The battery bay of a small hand-launched drone needs a lid that one gloved hand can open without tools. The opening in the 1.1 mm plastic deck is 72 mm wide. From its aft edge it runs straight for 108 mm, with 2.5 mm corners, and then ends in a nose of 32 mm radius whose tip is 123 mm from that edge. The deck falls 1.5° to each side of the centre line, and 3 mm ahead of the tip it is 1.7 mm lower than aft. Inside, the lid may reach 6 mm below the deck's top. Air flowing forward to aft at 20 m/s lifts it with up to 3 N, and it must not be lost in flight. 200 are needed a year.

The lid has to hold against 3 N and open with one finger, so it hooks in front and snaps aft. It is printed in ASA, which stands sunlight and lets the spring be part of the lid.

The 1.2 mm lid laps the deck by 3 mm, and its underside follows the 1.5° fall. A rim 5 mm deep locates it with 0.4 mm of play. The front tongue sits 1.7 mm lower than the barb, to go under the dropped deck.

The latch is an arm 2.6 mm thick, with its barb 26 mm from the root. The barb catches 1.4 mm of deck. Bending the arm that far strains it 3 × 1.4 × 2.6 / (2 × 26²) = 0.8%, and takes 4 to 5 N. A lipped tab, 7 mm high, frees the barb and lifts the lid in one move. The price is an open slot round the arm, where spray can enter. It can also blow in at the front, where the lap runs on flat: its edge stands 1.7 mm clear of the dropped deck at the tip, and up to 2.6 mm at the two front corners, where the deck rounds off into the sides.

The model, in build123d:

```python
"""Front hatch, drawn upside down: its outer face is z = 0, and z runs down into the bay.

x runs forward from the middle of the opening's length.
"""

import math
from build123d import *

HALF_WIDTH = 43
WALL = 1.1
DRAFT = 1.5  # deck and belly fall away from the centre seam
FRONT_BAY = (710, 818, 72)  # aft edge, front corners, width
FRONT_BAY_TIP, FRONT_BAY_R = 833, 32
BAY_CORNER = 2.5
HATCH_T, HATCH_LAP, HATCH_RIM, HATCH_PLAY = 1.2, 3, 5, 0.4
LATCH_L, LATCH_T, LATCH_BARB, TONGUE_L = 26, 2.6, 1.8, 3.4  # the arm lets go at about 5 N
LATCH_TAB = (12, 7, 2.5)  # width, height, lip


def tan(degrees):
    return math.tan(math.radians(degrees))


def front_bay(grow=0):
    aft, front, width = FRONT_BAY
    with BuildSketch() as bay:
        with Locations(((aft + front) / 2, 0)):
            RectangleRounded(front - aft + 2 * grow, width + 2 * grow, max(BAY_CORNER + grow, 0.5))
        with Locations((FRONT_BAY_TIP - FRONT_BAY_R, 0)):
            Circle(FRONT_BAY_R + grow)
    return bay.sketch


bay = front_bay
aft = FRONT_BAY[0]
front = FRONT_BAY_TIP
drop = 1.7
notch = None

centre, inner = Pos(-(aft + front) / 2, 0), (front - aft) / 2 - HATCH_PLAY
depth, under, edge = HATCH_T + HATCH_RIM, HATCH_T + WALL + HATCH_PLAY, HATCH_T + HALF_WIDTH * tan(DRAFT)
with BuildPart() as part:
    with BuildSketch(Plane.YZ):  # the lap follows the deck's camber
        Polygon((-HALF_WIDTH, 0), (HALF_WIDTH, 0), (HALF_WIDTH, edge), (0, HATCH_T), (-HALF_WIDTH, edge), align=None)
    extrude(amount=front - aft, both=True)
    extrude(centre * bay(HATCH_LAP), amount=depth, mode=Mode.INTERSECT)
    extrude(centre * bay(-HATCH_PLAY), amount=depth)
    extrude(Pos(0, 0, HATCH_T) * centre * bay(-HATCH_PLAY - HATCH_T), amount=HATCH_RIM, mode=Mode.SUBTRACT)
    with Locations((-inner, -LATCH_L, 0)):
        Box(2 * (LATCH_T + LATCH_BARB + 0.6), LATCH_L + 4.6, depth, align=(Align.CENTER, Align.MIN, Align.MIN), mode=Mode.SUBTRACT)
    with Locations((-inner, -LATCH_L - 3, 0)):
        Box(LATCH_T, LATCH_L + 7, depth, align=Align.MIN)
    with BuildSketch(Plane.XZ):
        Polygon((-inner, under), (-inner - LATCH_BARB, under), (-inner - LATCH_BARB, under + 0.8), (-inner, depth), align=None)
        Polygon((inner - 1, under + drop), (inner + TONGUE_L, under + drop), (inner + TONGUE_L, depth), (inner - 1, depth), align=None)
    extrude(amount=4, both=True)
    width, height, lip = LATCH_TAB
    with BuildSketch(Plane.XZ.offset(-4)):
        with Locations((-inner, 0)):
            Polygon((0, 0), (0, lip - height), (-lip, 1.4 - height), (-lip, -height), (LATCH_T, -height), (LATCH_T, 0), align=None)
    extrude(amount=width, dir=(0, -1, 0))
    if notch:
        with Locations(notch):
            Box(5, 22, 20, mode=Mode.SUBTRACT)  # not cut here: this lid has no notch

result = part.part
```
